We need the inboard side plate of a robot's tracked flipper. Datum: root axis, x toward the tip.

- An equal outboard plate, 50 mm away, is driven; this one only follows.
- Root: a 72 mm bearing ring stands 1.5 mm proud of its housing and must centre the plate. The housing has four M4 threads on an 81 mm circle, the first at 45°. A 59 mm boss turns through the middle. The ring's shoulder is 68 mm.
- M6 ties at (155.5, ±42); M6 tip axle at x = 240 to 246.
- Rail pins, 8 mm, reach 2.5 mm into the outboard face at (93.1, ±56.5) and (207.1, ±30.1).
- The track's inner face wraps radii of 91 mm at the root and 36 mm at x = 244; its ribs start 7 mm further out. Stay inside them.
- A spanner must reach a screw head at x = 193, y = 0.

Tip load 410 N, in mud. 120 a year.

The plate links a bearing, two ties and a tip axle in one plane, so I cut it from 4 mm 6061-T6 by laser. It follows the taper of the track and laps its edge by 1 mm, 6 mm short of the ribs.

A tapered window between x = 74 and 226 lets the spanner in and mud out. Its legs narrow to 24 mm toward the tip. If each takes half the load and bends over half the window, 205 N × 76 mm gives about 40 MPa there.

Thickness follows from the recesses, which are milled and bored after cutting. A 72.04 mm recess, 1.5 mm deep, centres on the bearing's ring. A 68 mm step goes 0.5 mm deeper to clear the seal. The remaining 2 mm lip has a 60 mm bore, and shields the bearing with 0.5 mm round the boss. Pin holes are blind, 3 mm deep, so the pins can't walk out.

The tip axle gets a slot. Powder coating leaves its clamping faces bare. The recesses and pin holes are masked too, as a coat of 0.06 mm or more on their walls would keep the ring and the pins out.

CAD program (build123d, mm):

```python
"""Inner plate. Centres on its bearing's outer ring, and shields the seal."""

from math import acos, asin, atan2, cos, hypot, radians, sin
from build123d import *

SPROCKET_R, TIP_R = 91, 36
FLIPPER_L = 244
CLEAR = {3: 3.4, 4: 4.5, 5: 5.5, 6: 6.6, 8: 9}  # ISO 273 clearance holes
PLATE_T = 4
PLATE_ROOT, PLATE_RUN, PLATE_NOSE, PLATE_LAP = 66, (47, 247), (280, 16), 1  # the plate laps the track's edge, and stays 6 under the foot of its ribs
PLATE_WINDOW = [(74, -45), (226, -18), (226, 18), (74, 45)]
HUB_DOWEL = (8, 10)
HUB_DOWEL_DEPTH = 3
PLATE_BEARING, PLATE_SHOULDERS = (55, 72, 9), (59, 68)  # 61811, and the shoulders of its rings
PLATE_BUSH_PCD = 81
PLATE_RECESS = 1.5
SHIELD_GAP = 0.5
TAPER = asin((SPROCKET_R - TIP_R) / FLIPPER_L)
SKID_DEPTH = 15
SPACER_AT = 142
SKID_PINS_AT = (78, 195)
TIP_SLOT = (-4, 2)  # 8 of a flipper track's length to fit it, 4 to take up
ON_FLOOR = (Align.CENTER, Align.CENTER, Align.MIN)


def bolt_circle(pcd, count, start=0):
    return [(pcd / 2 * cos(radians(start + 360 * k / count)), pcd / 2 * sin(radians(start + 360 * k / count))) for k in range(count)]


def rounded(corners):
    """A face through (x, y) corners; a third number rounds that corner."""
    with BuildSketch(mode=Mode.PRIVATE) as sketch:
        area = sum(a[0] * b[1] - b[0] * a[1] for a, b in zip(corners, corners[1:] + corners[:1]))
        Polygon(*[c[:2] for c in (corners if area > 0 else corners[::-1])], align=None)
        for radius in {c[2] for c in corners if len(c) > 2}:
            spots = [Vector(c[:2]) for c in corners if c[2:] == (radius,)]
            fillet([v for v in sketch.vertices() if any((Vector(v) - p).length < 1e-4 for p in spots)], radius)
    return sketch.sketch


def drill(points, d, z0, z1, plane=Plane.XY):
    """Pins for plain holes, to be subtracted from the part that is being built."""
    with BuildPart(mode=Mode.PRIVATE) as pins:
        with Locations(*[plane.location * Pos(x, y, z0) for x, y in points]):
            Cylinder(d / 2, z1 - z0, align=ON_FLOOR)
    return pins.part


def under_run(along, depth, side=1):
    """A point so far along a flipper track's straight run, and so far under its inner face."""
    out = SPROCKET_R - depth
    return along * cos(TAPER) + out * sin(TAPER), side * (out * cos(TAPER) - along * sin(TAPER))


SPACERS = [under_run(SPACER_AT, SKID_DEPTH, s) for s in (-1, 1)]
SKID_PINS = [under_run(along, SKID_DEPTH, s) for along in SKID_PINS_AT for s in (-1, 1)]


def flipper_plate(bore, holes, size):
    shoulder, neck = (under_run(along, -PLATE_LAP) for along in PLATE_RUN)
    touch = atan2(shoulder[1], shoulder[0]) + acos(PLATE_ROOT / hypot(*shoulder))
    upper = [(*PLATE_NOSE, 25), (*neck, 30), (*shoulder, 10), (PLATE_ROOT * cos(touch), PLATE_ROOT * sin(touch))]
    with BuildPart() as p:
        with BuildSketch():
            add(rounded(upper + [(c[0], -c[1], *c[2:]) for c in upper[::-1]]))
            Circle(PLATE_ROOT)
            add(rounded([(*c, 4) for c in PLATE_WINDOW]), mode=Mode.SUBTRACT)
            Circle(bore / 2, mode=Mode.SUBTRACT)
            with Locations(*holes):
                Circle(CLEAR[size] / 2, mode=Mode.SUBTRACT)
            with Locations(*SPACERS):
                Circle(CLEAR[6] / 2, mode=Mode.SUBTRACT)
            with Locations((FLIPPER_L + sum(TIP_SLOT) / 2, 0)):
                SlotCenterToCenter(TIP_SLOT[1] - TIP_SLOT[0], CLEAR[6], mode=Mode.SUBTRACT)
        extrude(amount=PLATE_T)
    return p.part


BUSH_HOLES = bolt_circle(PLATE_BUSH_PCD, 4, 45)
INNER_BLANK = (PLATE_SHOULDERS[0] + 2 * SHIELD_GAP, BUSH_HOLES, 4)
HUB_DOWEL_FIT = HUB_DOWEL[0] + 0.03
PLATE_RECESSES = [(PLATE_BEARING[1] + 0.04, PLATE_RECESS), (PLATE_SHOULDERS[1], PLATE_RECESS + SHIELD_GAP)]

with BuildPart() as p:
    add(flipper_plate(*INNER_BLANK))
    for d, depth in PLATE_RECESSES:
        Cylinder(d / 2, depth, align=ON_FLOOR, mode=Mode.SUBTRACT)
    add(drill(SKID_PINS, HUB_DOWEL_FIT, PLATE_T - HUB_DOWEL_DEPTH, PLATE_T), mode=Mode.SUBTRACT)

result = p.part
```
